Design the housing over a regulator's spring. Heights are above the body's top face, 64 mm square.

- Four M5 × 20 screws at ±24.2 mm; body threads 11.5 mm deep.
- It clamps a diaphragm bead near Ø55.
- A Ø36 plate, its rim at 4 mm, must stop after rising 1.2 mm.
- A 31 mm hexagonal nut slides between 36 and 51 mm and must not turn.
- The adjusting screw's Ø14 journal leaves through the top. A Ø28 washer pushes up there at 57 mm with 1,230 N.
- An M47 × 1.5 panel nut goes on between 14 and 34 mm.
- The knob above is Ø48.6 outside. Its bore narrows from Ø42.3 at the foot to Ø41.5 under a ceiling at 70.2 mm, round a Ø18.4 hub. It has two sprung barbs on Ø40.3, their tops at 37 mm. It lifts 3.5 mm, stays up, and must not come off. Its eight 2 mm teeth, centred on Ø40 with tips at 59.7 mm, lock in 15° steps.

Vent the inside. 60,000 a year.

Thread, guide, beads and splines in one piece call for moulding. Acetal slides well against the nut and suits snap beads. Two slides form the neck's thread and the beads.

The spring force sets the top. The roof is 4 mm thick, and the washer reaches within 2 mm of the hexagonal wall, so the roof is mostly in shear: 1,230 N over 2π × 14 × 4 mm² is 3.5 MPa. An 8 mm high hoop on top stiffens it. The Ø40 tower round the hexagon carries about 3 MPa.

Twelve ribs end at 5.2 mm and stop the plate. The screw seats at 10 mm put 10 mm of each screw into the body.

A Ø41 bead holds the lifted knob up, and a Ø41.8 bead with a square underside stops it. Twenty-four pointed splines give the 15° steps. Two Ø2.6 holes vent the chamber.

The neck is Ø46.8 and its thread groove's root Ø45.1, to suit the smallest nut. On a full Ø47 neck with a root of Ø45.4, the thread's pitch diameter would be 46.18 mm, and an M47 × 1.5 nut's can be as small as 46.03 mm: the nut would jam. The pitch diameter is 45.88 mm, and still clears the smallest nut when the moulding comes out 0.1 mm large.

The panel nut, about Ø45.4 inside, passes the Ø41.8 bead but not the Ø48.6 knob. For panel mounting the knob is therefore supplied loose, and snapped on after the nut.

The part in FreeCAD (millimetres):

```python
"""Bonnet. The body's top face is at Z = 24."""

import math

import FreeCAD as App
import Part
from FreeCAD import Vector

M5_CLEAR = 5.5
BLOCK_W = 64
CORNER_R = 4
BODY_TOP = 24
SCREW_XY = 24.2
CHAMBER_R = 25.5
RECESS_R = 28.5
JOINT_SLOT, SCREW_SEAT, FLANGE_TOP = 0.7, 34, 38
NECK_D, NECK_PITCH, NECK_TURNS, NECK_TOP = 47, 1.5, 13, 58.5  # M47 x 1.5 for a panel nut
TOWER_R, ROOF_Z, TOWER_TOP, HOOP_TOP = 20, 81, 85, 93  # inside the knob
SPLINES, SPLINE_Z, SPLINE_TOP = 24, 83.5, 86.8  # lock the knob
BARB_Z = 61
KNOB_LIFT = 3.5
JOURNAL_R = 7
NUT_AF = 31
PLATE_RIM = 28
RELIEF_LIFT = 1.2
ORIGIN, X_DIR, Z_DIR = Vector(0, 0, 0), Vector(1, 0, 0), Vector(0, 0, 1)


def lean(height, degrees=1):
    return abs(height) * math.tan(math.radians(degrees))


def corners(reach):
    return [(x, y) for x in (-reach, reach) for y in (-reach, reach)]


def outline(points):
    """A closed outline; a third number rounds that corner."""
    turns = []
    for i, (x, y, *radius) in enumerate(points):
        corner = Vector(x, y, 0)
        if not radius:
            turns.append([corner])
            continue
        r = radius[0]
        before, after = points[i - 1], points[i + 1 - len(points)]
        back = (Vector(before[0], before[1], 0) - corner).normalize()
        ahead = (Vector(after[0], after[1], 0) - corner).normalize()
        half = back.getAngle(ahead) / 2
        reach = r / math.tan(half)
        middle = corner + (back + ahead).normalize() * (r / math.sin(half) - r)
        turns.append([corner + back * reach, middle, corner + ahead * reach])
    edges = []
    for last, here in zip(turns[-1:] + turns[:-1], turns):
        edges.append(Part.LineSegment(last[-1], here[0]).toShape())
        if len(here) == 3:
            edges.append(Part.Arc(*here).toShape())
    return Part.Wire(edges)


def upright(points):
    """An outline of (radius, height) points in the XZ plane."""
    return outline(points).rotated(ORIGIN, X_DIR, 90)


def turned(points):
    """Revolves (radius, height) points about the Z axis."""
    return Part.Face(upright(points)).revolve(ORIGIN, Z_DIR, 360)


def rod(radius, z0, z1, x=0, y=0, draft=0):
    """A round boss or bore that narrows from z0 to z1 by its draft."""
    end_radius = radius - lean(z1 - z0, draft)
    return Part.makeCone(radius, end_radius, abs(z1 - z0), Vector(x, y, z0), Vector(0, 0, z1 - z0))


def block(length, width, radius, z0, z1, draft=1, x=0, y=0):
    """A block with rounded corners that narrows from z0 to z1 by its draft."""
    ends = []
    for z, inset in (z0, 0), (z1, lean(z1 - z0, draft)):
        a, b = length / 2 - inset, width / 2 - inset
        rounding = (radius - inset,) if radius else ()
        points = [(-a, -b), (a, -b), (a, b), (-a, b)]
        ends.append(outline([p + rounding for p in points]).translated(Vector(x, y, z)))
    return Part.makeLoft(ends, True, True)


def slot(length, width, z):
    """The outline of a slot along X."""
    r = width / 2
    end = length / 2 - r
    return Part.Wire([
        Part.LineSegment(Vector(-end, -r, z), Vector(end, -r, z)).toShape(),
        Part.Arc(Vector(end, -r, z), Vector(end + r, 0, z), Vector(end, r, z)).toShape(),
        Part.LineSegment(Vector(end, r, z), Vector(-end, r, z)).toShape(),
        Part.Arc(Vector(-end, r, z), Vector(-end - r, 0, z), Vector(-end, -r, z)).toShape(),
    ])


SCREW_PLACES = corners(SCREW_XY)


def bonnet_core():
    """The bonnet's spring chamber, the hexagon that guides the nut, and the pockets in its flange"""
    neck_bore, shoulder = NECK_D / 2 - 3.4, NECK_TOP - 3

    # pockets around the chamber wall, lower beside the screw seats
    ceiling = FLANGE_TOP - 2.5
    pockets = block(BLOCK_W - 4, BLOCK_W - 4, 0, BODY_TOP, ceiling)
    for floor, end in (BODY_TOP, SCREW_XY - 4.9), (SCREW_SEAT - 2.5, SCREW_XY - 7.4):
        spread = lean(floor - BODY_TOP)
        size = 20 + 2 * spread
        pockets = pockets.cut([block(size, size, 4.9 + spread, floor, ceiling, -1, x, y)
                               for x, y in corners(end + 10)])
    pockets = pockets.cut(rod(RECESS_R - 0.4, BODY_TOP, ceiling, draft=-1))

    # slots beside the screws
    slot_top = SCREW_SEAT - 3
    inset = lean(slot_top - BODY_TOP)
    relief = Part.makeLoft([slot(8, 4.6, BODY_TOP), slot(8 - 2 * inset, 4.6 - 2 * inset, slot_top)], True, True)
    relief = relief.translated(Vector(SCREW_XY * 2 ** 0.5 + 3.3, 0, 0))
    slots = [relief.rotated(ORIGIN, Z_DIR, angle) for angle in (45, 135, 225, 315)]

    chamber = turned([(0, BODY_TOP), (CHAMBER_R + 0.8, BODY_TOP), (CHAMBER_R + 0.2, BODY_TOP + 0.6, 1),
                      (CHAMBER_R, FLANGE_TOP - 3.5, 1), (neck_bore, FLANGE_TOP - 3.5, 1),
                      (neck_bore - 0.3, shoulder, 1), (0, shoulder)])
    ribs = []  # ribs that stop the diaphragm plate
    for y in (-3.5, 3.5):
        rib = block(11, 2.4, 0, shoulder, PLATE_RIM + RELIEF_LIFT, 0.55, NUT_AF / 2 + 6.2, y)
        ribs += [rib.rotated(ORIGIN, Z_DIR, angle) for angle in range(30, 390, 60)]
    chamber = chamber.cut(ribs)

    ends = []
    for z in (shoulder, ROOF_Z):
        corner = (NUT_AF / 2 + 0.45 - lean(z - shoulder, 0.55)) / math.cos(math.radians(30))
        hexagon = outline([(corner * math.cos(math.radians(a)), corner * math.sin(math.radians(a)))
                           for a in range(0, 360, 60)])
        ends.append(hexagon.translated(Vector(0, 0, z)))
    guide = Part.makeLoft(ends, True, True)
    guide = guide.makeFillet(1.5, [e for e in guide.Edges if e.CenterOfMass.z > ROOF_Z - 0.01])

    return chamber.fuse([guide, pockets] + slots)


def neck_groove():
    """One turn of the neck's thread groove."""
    crest, root = NECK_D / 2 - 0.05, NECK_D / 2 - 0.95  # deep enough for the smallest nut
    section = upright([(root, -0.15), (crest, -0.67), (crest, 0.67), (root, 0.15)])
    helix = Part.makeHelix(NECK_PITCH, NECK_PITCH, NECK_D / 2)
    return Part.Wire(helix.Edges).makePipeShell([section], True, True)


neck, tower_top_r, stop_z = NECK_D / 2 - 0.1, TOWER_R - 0.2, BARB_Z + KNOB_LIFT + 0.1  # the thread's crests clear the nut
groove = neck_groove().rotated(ORIGIN, Z_DIR, 90)

bonnet = block(BLOCK_W, BLOCK_W, CORNER_R, BODY_TOP, FLANGE_TOP)
bonnet = bonnet.makeFillet(1, [e for e in bonnet.Edges if e.CenterOfMass.z > FLANGE_TOP - 0.01])
bonnet = bonnet.cut([block(20, 20, 5.3, SCREW_SEAT, SCREW_SEAT + 5, -5, x, y)
                     for x, y in corners(SCREW_XY + 4.7)])
bonnet = bonnet.cut([Part.makeBox(37, 6, JOINT_SLOT, Vector(-18.5, y - 3, BODY_TOP))
                     for y in (-BLOCK_W / 2, BLOCK_W / 2)])

tower = turned([
    (0, FLANGE_TOP), (neck, FLANGE_TOP), (neck, NECK_TOP - 2), (neck - 1, NECK_TOP), (TOWER_R, NECK_TOP),
    (TOWER_R, BARB_Z - 0.1), (TOWER_R + 0.5, BARB_Z + 0.5), (TOWER_R + 0.5, BARB_Z + 2.3), (TOWER_R, BARB_Z + 2.9),  # detent bead
    (TOWER_R, stop_z), (TOWER_R + 0.9, stop_z), (TOWER_R + 0.9, stop_z + 0.6), (TOWER_R, stop_z + 3),  # stop bead
    (tower_top_r, SPLINE_TOP), (TOWER_R - 1.35, SPLINE_TOP), (TOWER_R - 1.4, TOWER_TOP), (0, TOWER_TOP)])
bonnet = bonnet.fuse(tower)
# a hoop stiffens the roof against the spring
bonnet = bonnet.fuse(turned([(12, TOWER_TOP), (14.4, TOWER_TOP), (14.25, HOOP_TOP), (12.15, HOOP_TOP)]))

for turn in range(1, NECK_TURNS + 1):
    bonnet = bonnet.cut(groove.translated(Vector(0, 0, FLANGE_TOP + turn * NECK_PITCH - 0.5)))
bonnet = bonnet.cut(bonnet_core())
bonnet = bonnet.cut(rod(JOURNAL_R + 0.15, ROOF_Z, TOWER_TOP, draft=-1))
for x in (-16, 16):
    bonnet = bonnet.cut(rod(1.3, ROOF_Z - 1, TOWER_TOP, x, draft=-1))  # vents

# slots between pointed splines
side = [(1.2, SPLINE_Z), (1.25, SPLINE_TOP - 1.4), (2.7, SPLINE_TOP)]
profile = side + [(-y, z) for y, z in reversed(side)]
points = [Vector(TOWER_R - 1.7, y, z) for y, z in profile + profile[:1]]
gap = Part.Face(Part.makePolygon(points)).extrude(Vector(3, 0, 0))
bonnet = bonnet.cut([gap.rotated(ORIGIN, Z_DIR, (i + 0.5) * 360 / SPLINES) for i in range(SPLINES)])

for x, y in SCREW_PLACES:
    bonnet = bonnet.cut(rod(M5_CLEAR / 2, SCREW_SEAT, BODY_TOP, x, y, draft=-2))

result = bonnet
Part.show(result)
```
